The lower half of a robotic mower's sealed chassis; 30,000 a year. Datum: the ground under the drive axle, on the centreline; F is forward.

- Drives: mounting faces at x ±142, axis 110 high; 48 mm spigots; screws ±28 along, ±17 up.
- Casters: 10 mm upright rods at x ±156, F 324, in bushes 14 mm across; the wheels sweep a 74 mm radius, up to 92 high, and the bent rods a 52 mm radius, up to 107 high.
- Cutter: axis at F 205; a bellows clamps round a 102 mm hole, 120 high, with six screws on radius 63; two 8 mm guide rods at x ±66. Its guard, 115 in radius, rises to 89.
- Battery: 72 × 62 × 41, at F 0, put in from below; a sealed hatch on four screws at x ±45, F ±40 closes its bay. A bridge over it, on four screws at x ±22, F ±45, carries the main board.
- Lid: joint 150 high, with a face seal.
- Also carries boards, vent, switch and, at the nose, the charging contacts.
- Worst load: 108 N on one drive wheel, at x 193.
- Outdoors, hosed (IPX5).

Everything locates on this piece, so it is one moulding. PP-GF30 is stiff and takes up almost no water, which keeps seals and guide rods in place.

The floor has two levels. At the front it is 100 mm up, clear of the 92 mm casters and the raised guard. At the rear it drops to 78 mm, so the battery sits low.

Walls are 3.5 mm with 1.5 degrees of draft, and 2.4 mm ribs stiffen floor and sides. The wheel load acts 51 mm outside the drive face: 108 × 51 = 5.5 N m. About 45 mm of height in the drive face resists it, so the two lower screws pull some 60 N each, and ribs tie their bosses to the bore.

The casters swivel in ribbed outriggers outside the sealed room, so their bushes need no seal. Their ribs are cut away over the rods' sweep.

The mould parts at the rim. Only the two drive faces and the nose need slides.

The part in build123d (millimetres):

```python
"""Tub. The nose points to -y and the drive axle is at y = 13, so the brief's F is 13 - y; z is the height above the ground."""

import math
from build123d import *

BOSS_D, PILOT_D, CLEAR_D, PILOT_DEEP = 8.5, 3.3, 4.8, 11.5  # 4.2 x 13
SMALL_BOSS_D = 6.2
SMALL_PILOT_D = 2.3
EAR = 3
ROOT = 1  # radius at the roots of ribs and bosses; walls meet with half a wall's radius inside
CHASSIS_WALL = 3.5
TUB = [(96, -358, 30), (96, -262, 25), (130, -225, 25), (130, 128, 28)]
FRONT_FLOOR_Z, REAR_FLOOR_Z, STEP_Y = 100, 78, (-68, -52)
JOINT_Z, RIM_DEEP, RIM_WIDE = 150, 7, 7.5
GROOVE_IN = 0.5
GROOVE_OUT = 4.9
GROOVE_DEEP = 4
LID_SCREWS = [(62, -369), (107, -281), (141, -200), (141, -120), (141, -45), (141, 75), (80, 139)]
VENT = (70, -95)
SWITCH = (70, 92)
PANEL = 2
LEAD_HOLE = 8
CABLE_X = 120.5
CABLE_Z = 132
CABLE_RIBS = (-190, -150, -90)
CARRIER_SCREW = (44, 124)
CARRIER_Y = -377
CONTACT_LEAD = (33, 134)
AXLE_Y = 13
WHEEL_R = 110
PAD_X = 142
PAD_BORE = 48.2
FLANGE_RING = 50
FLANGE_SCREW = (28, 17)
CASTER_X = 156
SWIVEL_Y = -311
OUTRIGGER_RIBS = (36, -18)  # from the swivel; both meet the tub where its side is flat
BUSH_D = 14
BUSH_LONG = 10
SWIVEL_Z = 121
CUTTER_Y = -192
COLLAR_R = 51
COLLAR_Z = 120
RING_SCREW_R = 63
BELLOWS_WALL = 1.4
GUIDE_D = 8
GUIDE_X = 66
GUIDE_Z = 106
GUIDE_SEAT = 10
BATTERY = (72, 62, 41)
HATCH_SCREW = (45, 40)
BRIDGE_FOOT_Z = 94
BRIDGE_SCREW = (22, 45)
FRONT_BOARD = (-82, 82, -340, -286, 130, [(-34, -293), (34, -293), (-34, -333), (34, -333)])
UP = Vector(0, 0, 1)


def slope(degrees):
    return math.tan(math.radians(degrees))


def polar(radius, degrees, about=(0, 0)):
    return about[0] + radius * math.cos(math.radians(degrees)), about[1] + radius * math.sin(math.radians(degrees))


def both(places):
    """The places on the left, and their mirror images on the right."""
    return [(side * x, *rest) for x, *rest in places for side in ((1, -1) if x else (1,))]


def whole(half):
    """A symmetric outline from its +x half, nose to tail."""
    return [*half, *[(-x, *rest) for x, *rest in reversed(half) if x]]


def outline(corners, inset=0.0, z=0.0):
    """A counter-clockwise polygon (x, y, corner radius) at height z, drawn in by inset."""
    edges, ends, n = [], [], len(corners)
    for k, (x, y, *radius) in enumerate(corners):
        here = Vector(x, y, z)
        before, after = (here - Vector(*corners[k - 1][:2], z)).normalized(), (Vector(*corners[(k + 1) % n][:2], z) - here).normalized()
        left = UP.cross(before) + UP.cross(after)
        here += left * (inset / (1 + before.dot(after)))
        turn = math.atan2(before.cross(after).Z, before.dot(after))
        if radius and radius[0]:
            r = max(radius[0] - math.copysign(1, turn) * inset, 0.3)
            reach = r * math.tan(abs(turn) / 2)
            middle = here + (after - before).normalized() * (r / math.cos(turn / 2) - r)
            ends.append((here - before * reach, middle, here + after * reach))
        else:
            ends.append((here,))
    for k, corner in enumerate(ends):
        if len(corner) == 3:
            edges.append(Edge.make_three_point_arc(*corner))
        edges.append(Edge.make_line(corner[-1], ends[(k + 1) % n][0]))
    return Wire(edges)


def oblong(x0, x1, y0, y1, radius=0):
    return [(x0, y0, radius), (x1, y0, radius), (x1, y1, radius), (x0, y1, radius)]


def prism(corners, z0, z1, draft=0.0, inset=0.0):
    """The outline at z0, drawn to z1, where it is smaller by the draft."""
    if not draft:
        return Solid.extrude(Face(outline(corners, inset, z0)), (0, 0, z1 - z0))
    return Solid.make_loft([outline(corners, inset, z0), outline(corners, inset + abs(z1 - z0) * slope(draft), z1)], ruled=True)


def across(corners, x0, x1, inset=0.0):
    """A side view (y, z, corner radius), drawn from x0 to x1."""
    return Plane.YZ * prism(corners, x0, x1, inset=inset)


def spun(profile, x=0, y=0):
    """A profile (radius, z) turned about the upright through x, y."""
    return Solid.revolve(Face(Wire.make_polygon([(x + r, y, z) for r, z in profile])), 360, Axis((x, y, 0), UP))


def peg(x, y, z0, z1, d, draft=0.0):
    """Round, d across at z0, and smaller by the draft at z1."""
    return spun([(0, z0), (d / 2, z0), (d / 2 - abs(z1 - z0) * slope(draft), z1), (0, z1)], x, y)


def bosses(places, tip, root, d=BOSS_D):
    return [peg(x, y, tip, root, d, -0.75) for x, y in places]


def pilots(places, mouth, bottom, d=PILOT_D):
    return [peg(x, y, mouth, bottom, d, 0.6) for x, y in places]


def holes(places, z0, z1, d=CLEAR_D):
    return [peg(x, y, z0, z1, d) for x, y in places]


def circle_of(radius, count, first=0.0, about=(0, 0)):
    return [polar(radius, first + 360 * k / count, about) for k in range(count)]


def rib(a, b, z0, z1, thick=1.8):
    """A drafted rib from a to b in plan; z1 is its free edge."""
    length, turn = math.dist(a, b), math.degrees(math.atan2(b[1] - a[1], b[0] - a[0]))
    return Pos(*a) * Rot(0, 0, turn) * prism(oblong(0, length, -thick / 2, thick / 2), z0, z1, 0.5)


CUTTER = (0, CUTTER_Y)
SIDES = [Location(Plane((side * PAD_X, AXLE_Y, WHEEL_R), (0, side, 0), (side, 0, 0))) for side in (1, -1)]
FLANGE_SCREWS = [(a * FLANGE_SCREW[0], b * FLANGE_SCREW[1]) for a in (1, -1) for b in (1, -1)]
RING_SCREWS = circle_of(RING_SCREW_R, 6, 30, CUTTER)
GUIDES = both([(GUIDE_X, CUTTER_Y)])
BRIDGE_SCREWS = both([(BRIDGE_SCREW[0], AXLE_Y + way * BRIDGE_SCREW[1]) for way in (1, -1)])
HATCH_SCREWS = both([(HATCH_SCREW[0], AXLE_Y + way * HATCH_SCREW[1]) for way in (1, -1)])
BAY = oblong(-BATTERY[0] / 2 - 0.4, BATTERY[0] / 2 + 0.4, AXLE_Y - BATTERY[1] / 2 - 0.4, AXLE_Y + BATTERY[1] / 2 + 0.4, 0.6)
FRONT_INSIDE = FRONT_FLOOR_Z + CHASSIS_WALL
REAR_INSIDE = REAR_FLOOR_Z + CHASSIS_WALL
RING_Z = COLLAR_Z + BELLOWS_WALL


def tub_body(depth=0.0):
    side = [(-400, FRONT_FLOOR_Z, 0), (STEP_Y[0], FRONT_FLOOR_Z, 12), (STEP_Y[1], REAR_FLOOR_Z, 12), (170, REAR_FLOOR_Z, 0), (170, 200, 0), (-400, 200, 0)]
    body = prism(whole(TUB), JOINT_Z, REAR_FLOOR_Z - 5, 1.5, depth) & across(side, -200, 200, depth)
    floor = [e for e in body.edges() if e.bounding_box().max.Z < FRONT_FLOOR_Z + 5 and not (abs(e.center().X) < 1 and -100 < e.center().Y < 0)]
    return body.fillet(4.5 - depth, floor)


def outrigger(side):
    """The ribbed boss outside the sealed room that a caster swivels in; the ribs rise clear of the rod's swing."""
    wall, x = TUB[0][0] - 14, side * CASTER_X
    deck = [(wall + 2, SWIVEL_Y - 41, 0), (CASTER_X + 12, SWIVEL_Y - 9, 9), (CASTER_X + 12, SWIVEL_Y + 9, 9), (wall + 2, SWIVEL_Y + 41, 0)]
    deck = [(side * a, b, r) for a, b, r in deck][::side]
    swing = spun([(0, FRONT_FLOOR_Z), (69, FRONT_FLOOR_Z), (28, SWIVEL_Z + 2), (0, SWIVEL_Z + 2)], x, SWIVEL_Y)
    ribs = [rib((side * (wall + 4), SWIVEL_Y + spread), (x - side * 3, SWIVEL_Y + math.copysign(6, spread)), JOINT_Z - 1, FRONT_FLOOR_Z + 5, 3.4) - swing for spread in OUTRIGGER_RIBS]
    return prism(deck, JOINT_Z - EAR, JOINT_Z), peg(x, SWIVEL_Y, JOINT_Z, SWIVEL_Z, BUSH_D + 6.6, 0.5), ribs


plan, front, rear = whole(TUB), FRONT_INSIDE - 1, REAR_INSIDE - 1
with BuildPart() as part:
    add(tub_body())
    add(Solid.make_loft([outline(plan, inset, z) for inset, z in ((-RIM_WIDE, JOINT_Z), (0.2 - RIM_WIDE, JOINT_Z - RIM_DEEP + 0.5), (1, JOINT_Z - RIM_DEEP))], ruled=True))
    for side in (1, -1):
        deck, boss, ribs = outrigger(side)
        add(deck)
        add([boss, *ribs])
        fillet(part.edges(Select.NEW).filter_by(lambda edge: edge.length > 3.5), ROOT)
    add([side * peg(0, 0, 0, -15, FLANGE_RING + 6.4, -0.5) for side in SIDES])
    fillet(part.edges(Select.NEW), CHASSIS_WALL / 2)
    add(tub_body(CHASSIS_WALL), mode=Mode.SUBTRACT)
    # lid screws, drive pads and the contact carrier's bosses
    add(bosses(both(LID_SCREWS), JOINT_Z - 14, JOINT_Z))
    add([side * pad for side in SIDES for pad in (*bosses(FLANGE_SCREWS, 0, -15), *[rib((x * 0.75, y * 0.75), (x, y), -15, 0, 4) for x, y in FLANGE_SCREWS])])
    add([Plane.XZ * stem for stem in bosses(both([CARRIER_SCREW]), -CARRIER_Y, -TUB[0][1] - 2)])
    # the cutter's collar, its guide rods, the battery's bay and the boards
    add([peg(*CUTTER, COLLAR_Z, front, 2 * COLLAR_R + 6.4, -1), *bosses(RING_SCREWS, RING_Z, front), *bosses(GUIDES, GUIDE_Z + GUIDE_SEAT, front, 13)])
    fillet(part.edges(Select.NEW), CHASSIS_WALL / 2)
    add([*bosses(BRIDGE_SCREWS, BRIDGE_FOOT_Z, rear), *bosses(FRONT_BOARD[5], FRONT_BOARD[4], front, SMALL_BOSS_D)])
    add([prism(BAY, rear, rear + 12, 0.5, -2.6), *bosses(HATCH_SCREWS, REAR_FLOOR_Z + PILOT_DEEP + 2.5, rear)])
    # ribs across the floor
    add([rib((-half, y), (half, y), front, front + 12, 2.4) for half, y in ((93, -312), (93, -272), (127, -120))])
    add([rib((side * 53, CUTTER_Y + way * 12), (side * 127, CUTTER_Y + way * 22), front, front + 12, 2.4) for side in (1, -1) for way in (1, -1)])
    add([rib((-126, y), (126, y), rear, rear + 14, 2.4) for y in (72, 110)])
    add([rib((x, y0), (x, y1), floor, floor + 10, 2.4) for x, y0, y1, floor in both([(30, 72, 125, rear), (100, 72, 125, rear), (18, -355, -272, front), (30, -120, -72, front), (100, -226, -72, front)])])
    # ribs on the walls; the front ones are slotted, and hold the leads clear of the cutter
    wall = TUB[-1][0] - 2.5
    add([rib((side * (wall - 9.5), y), (side * wall, y), rear, JOINT_Z - 6, 2.4) for side in (1, -1) for y in (-36, 58, 92)])
    add([rib((side * (wall - 13), y), (side * wall, y), front, JOINT_Z - 6, 2.4) - Pos(side * CABLE_X, y) * prism(oblong(-2.1, 2.1, -3, 3), CABLE_Z, JOINT_Z, -0.5)
         for side in (1, -1) for y in CABLE_RIBS])
    add(prism(plan, JOINT_Z, JOINT_Z - GROOVE_DEEP, 1, -GROOVE_OUT) - prism(plan, JOINT_Z + 1, JOINT_Z - GROOVE_DEEP - 1, -1, -GROOVE_IN), mode=Mode.SUBTRACT)
    add([*pilots(both(LID_SCREWS), JOINT_Z, JOINT_Z - PILOT_DEEP), *pilots(RING_SCREWS, RING_Z, FRONT_INSIDE), *pilots(BRIDGE_SCREWS, BRIDGE_FOOT_Z, BRIDGE_FOOT_Z - PILOT_DEEP),
         *pilots(FRONT_BOARD[5], FRONT_BOARD[4], FRONT_BOARD[4] - 12, SMALL_PILOT_D), *pilots(FRONT_BOARD[5], FRONT_FLOOR_Z, FRONT_BOARD[4] - 14.5),
         *pilots(HATCH_SCREWS, REAR_FLOOR_Z, REAR_FLOOR_Z + PILOT_DEEP), prism(BAY, REAR_FLOOR_Z, rear + 13, -0.5), peg(*CUTTER, FRONT_FLOOR_Z, COLLAR_Z, 2 * COLLAR_R - 0.3, -0.5)], mode=Mode.SUBTRACT)
    add([side * hole for side in SIDES for hole in (peg(0, 0, 0, -20, PAD_BORE + 0.3, 0.5), *pilots(FLANGE_SCREWS, 0, -PILOT_DEEP))], mode=Mode.SUBTRACT)
    add([Plane.XZ * hole for hole in (*pilots(both([CARRIER_SCREW]), -CARRIER_Y, -TUB[0][1]), *holes(both([CONTACT_LEAD]), -TUB[0][1], -TUB[0][1] - 5, LEAD_HOLE))], mode=Mode.SUBTRACT)
    seat, mouth = GUIDE_D / 2 - 0.04, GUIDE_Z + GUIDE_SEAT
    add([spun([(0, FRONT_INSIDE), (2.9, FRONT_INSIDE), (3, GUIDE_Z), (seat, GUIDE_Z), (seat, mouth - 0.6), (seat + 0.5, mouth), (0, mouth)], *p) for p in GUIDES], mode=Mode.SUBTRACT)
    add([spun([(0, SWIVEL_Z), (BUSH_D / 2, SWIVEL_Z), (BUSH_D / 2, SWIVEL_Z + BUSH_LONG), (BUSH_D / 2 - 0.3, (SWIVEL_Z + JOINT_Z) / 2), (BUSH_D / 2, JOINT_Z - BUSH_LONG), (BUSH_D / 2, JOINT_Z), (0, JOINT_Z)], *p)
         for p in both([(CASTER_X, SWIVEL_Y)])], mode=Mode.SUBTRACT)
    # the floor is thinned to the panel that vent and switch snap into: a 12 hole, and a 19.2 x 12.9 cut-out
    add([peg(*VENT, FRONT_FLOOR_Z, FRONT_INSIDE, 12), peg(*VENT, FRONT_FLOOR_Z + PANEL, FRONT_INSIDE, 17, -30), Pos(*SWITCH) * prism(oblong(-9.6, 9.6, -6.45, 6.45), REAR_FLOOR_Z, REAR_INSIDE),
         Pos(*SWITCH) * prism(oblong(-13, 13, -9, 9, 2), REAR_FLOOR_Z + PANEL, REAR_INSIDE, -30)], mode=Mode.SUBTRACT)

result = part.part
```
